- This is the piston rod of the hydraulic cylinder that moves a rock breaker's forearm. One per machine, 40 a year.
- Cylinder: 90 mm bore, 775 mm stroke, 1,965 mm between its end pins when fully out.
- Gland: guides and seals a 56 mm rod over a length of 105 mm. With the cylinder closed, 15 mm of rod must still show outside it.
- Piston and rod eye: each has a female thread M36 x 2, at least 44 mm deep, and is tightened against a shoulder with 700 N m.
- Loads: 127 kN push at 200 bar, 159 kN with oil trapped at 250 bar, 78 kN pull. A pull estimated at up to 310 kN when the piston runs onto its outer stop.
- Rock dust and water on the bare rod.

Between the shoulders the rod needs stroke, gland and the visible part: 775 + 105 + 15 = 895 mm. With a 44 mm threaded stub at each end it is 983 mm long. Both ends are alike, so it cannot be fitted the wrong way round.

As a strut over the full 1,965 mm, a 56 mm bar buckles at about 254 kN, which is 1.6 times the trapped-oil load. I use bright C45 bar, turned and threaded at the ends, then ground to 55.9 mm and hard chromed against dust and water. A short taper behind each shoulder leads the rod into its seals.

The weakest section is the 33 mm relief groove behind each thread, 855 mm². Tightening with 700 N m alone stretches it with about 97 kN, which is 114 MPa. The normal pull of 78 kN, 91 MPa by itself, does not open the shoulder, so only a part of it comes on top. The estimated blow on the outer stop gives 362 MPa, close to this steel's yield, so the bar's strength must be certified and that blow measured. In square corners such blows would start a crack, so both corners of each groove have a radius of 1 mm. At the shoulder this radius spreads to 35 mm diameter, more than the 33.8 mm core of the female threads, so these need a mouth countersunk to 37 mm to seat on the shoulder. The piston has one; I ask the rod eye's designer for the same.

The part in FreeCAD (millimetres):

```python
"""Dipper rod."""

import math
import FreeCAD as App
import Part
from FreeCAD import Vector

FIT = 0.1
COVE = 1  # radius in both corners of each relief groove, against cracks
SMALL, LARGE = {"bore": 80, "rod": 50, "barrel": 92, "head": 124}, {"bore": 90, "rod": 56, "barrel": 102, "head": 134}
RAM, STROKE = {"Lift": SMALL, "Dipper": LARGE, "Tilt": SMALL}, {"Lift": 735, "Dipper": 775, "Tilt": 600}
HEAD_LENGTH = 57
GLAND_LAP = 3
GLAND_FLANGE = 22
GLAND_NOSE = 23
ROD_CLEAR = 15
ROD_THREAD = 36
ROD_STUB = 44
ROD_RELIEF = 5
GLAND_SPIGOT = HEAD_LENGTH + GLAND_LAP
GLAND_LENGTH = GLAND_SPIGOT + GLAND_FLANGE + GLAND_NOSE


def line(a, b):
    return Part.LineSegment(Vector(a[0], 0, a[1]), Vector(b[0], 0, b[1])).toShape()


def arc(a, b, c):
    return Part.Arc(*[Vector(x, 0, z) for x, z in (a, b, c)]).toShape()


def rod_length(name):
    return 2 * ROD_STUB + STROKE[name] + GLAND_LENGTH + ROD_CLEAR


def rod_shape(name):
    """Both ends are alike: piston and eye are each drawn up against a shoulder."""
    d, length = RAM[name]["rod"], rod_length(name)
    thread, root, side = ROD_THREAD / 2, (ROD_THREAD - 3) / 2, (d - FIT) / 2
    low = ROD_STUB - ROD_RELIEF
    k = COVE * (1 - math.sqrt(0.5))
    end = [
        line((0, 0), (root, 0)),
        line((root, 0), (thread, 1.5)),
        line((thread, 1.5), (thread, low)),
        line((thread, low), (root + COVE, low)),
        arc((root + COVE, low), (root + k, low + k), (root, low + COVE)),
        line((root, low + COVE), (root, ROD_STUB - COVE)),
        arc((root, ROD_STUB - COVE), (root + k, ROD_STUB - k), (root + COVE, ROD_STUB)),
        line((root + COVE, ROD_STUB), ((d - 3) / 2, ROD_STUB)),
        line(((d - 3) / 2, ROD_STUB), (side, ROD_STUB + 4)),
    ]
    other_end = [e.mirror(Vector(0, 0, length / 2), Vector(0, 0, 1)) for e in end[::-1]]
    edges = end + [line((side, ROD_STUB + 4), (side, length - ROD_STUB - 4))] + other_end
    edges.append(line((0, length), (0, 0)))
    profile = Part.Face(Part.Wire(edges))
    return profile.revolve(Vector(0, 0, 0), Vector(0, 0, 1), 360)


result = rod_shape("Dipper")
Part.show(result)
```
